- One of four feet under the motor pods of a small quadcopter; it softens landings and closes the pod from below.
- Pod: 11 mm across, with a plain round socket of 8.0 mm diameter, 5.9 mm deep. Its end face is 4.3 mm above the ground, but toward the craft's middle it slopes up from 2.7 mm off the axis, so the socket's wall starts up to 1.9 mm higher there.
- Two motor leads cross the socket; their undersides are 2.65 mm above the end face and must stay free.
- Worst load: the 88 g craft falls 1 m and lands on this foot alone, 0.86 J.
- Floors of all kinds, 0 to 40 °C.
- An owner may lose one, so it should go in by hand.
- 800,000 a year.

Soft landings and a grip without glue both point to silicone, pressed in a mould. Below the pod the foot is a dome 4.3 mm high, hollowed to 5 mm diameter so that it gives before the solid tip, 1.8 mm thick, takes the load. A 9.2 mm shoulder bears on the flat part of the pod's end face.

The plug is 8.2 mm across in the 8.0 mm socket, with a barb of 8.6 mm that is squeezed by 0.3 mm a side, except where the sloping end leaves it little or no wall. It stops 2.3 mm up and clears the motor leads by 0.35 mm. Moulded silicone varies by 0.1 mm or more in height, and the plug grows a little taller as it is squeezed, so a plug 2.6 mm high, only 0.05 mm under the leads, could press on them. The neck below the barb is therefore just 0.7 mm high, which leaves room for a nose that narrows to 7.4 mm, so that it finds the socket by hand. The price is a barb that sits low and meets no wall over some 30° of its round, toward the craft's middle. The hollow runs through the plug too, so its 1.6 mm wall can fold inward as it is pushed home.

The full drop is more than the rubber can soak up: 0.86 J over at most 4.3 mm means 200 N or more on average, and the pod must share it. That needs a drop test.

CAD program (FreeCAD, mm):

```python
"""Foot. A hollow dome with a barbed plug for the pod's socket."""

import math

import FreeCAD as App
import Part
from FreeCAD import Vector

POD_Z = 4.3
FOOT_BORE = 8.0
FOOT_D, FOOT_TIP = 9.2, (3.4, 1.9)
FOOT_PLUG_H, FOOT_BARB_D = 2.3, 8.6  # the plug ends 0.35 under the motor leads

plug, barb, top, hollow = FOOT_BORE / 2 + 0.1, FOOT_BARB_D / 2, POD_Z + FOOT_PLUG_H, FOOT_BORE / 2 - 1.5

# the tip is an arc centred on the axis, level at the bottom
tip_x, tip_z = FOOT_TIP
tip_r = (tip_x**2 + tip_z**2) / (2 * tip_z)
half = math.atan2(tip_x, tip_r - tip_z) / 2
tip = Part.Arc(Vector(0, 0, 0),
               Vector(tip_r * math.sin(half), 0, tip_r * (1 - math.cos(half))),
               Vector(tip_x, 0, tip_z)).toShape()

side = Part.makePolygon([Vector(x, 0, z) for x, z in (
    FOOT_TIP, (FOOT_D / 2, POD_Z), (plug, POD_Z), (plug, top - 1.6), (barb, top - 1.4), (barb, top - 0.6),
    (plug - 0.4, top), (hollow, top), (hollow, POD_Z))])

c = hollow * math.sqrt(0.5)
dome = Part.Arc(Vector(hollow, 0, POD_Z), Vector(c, 0, POD_Z - c), Vector(0, 0, POD_Z - hollow)).toShape()
axis = Part.LineSegment(Vector(0, 0, POD_Z - hollow), Vector(0, 0, 0)).toShape()

profile = Part.Face(Part.Wire([tip] + side.Edges + [dome, axis]))
foot = profile.revolve(Vector(0, 0, 0), Vector(0, 0, 1), 360)

result = foot
Part.show(result)
```
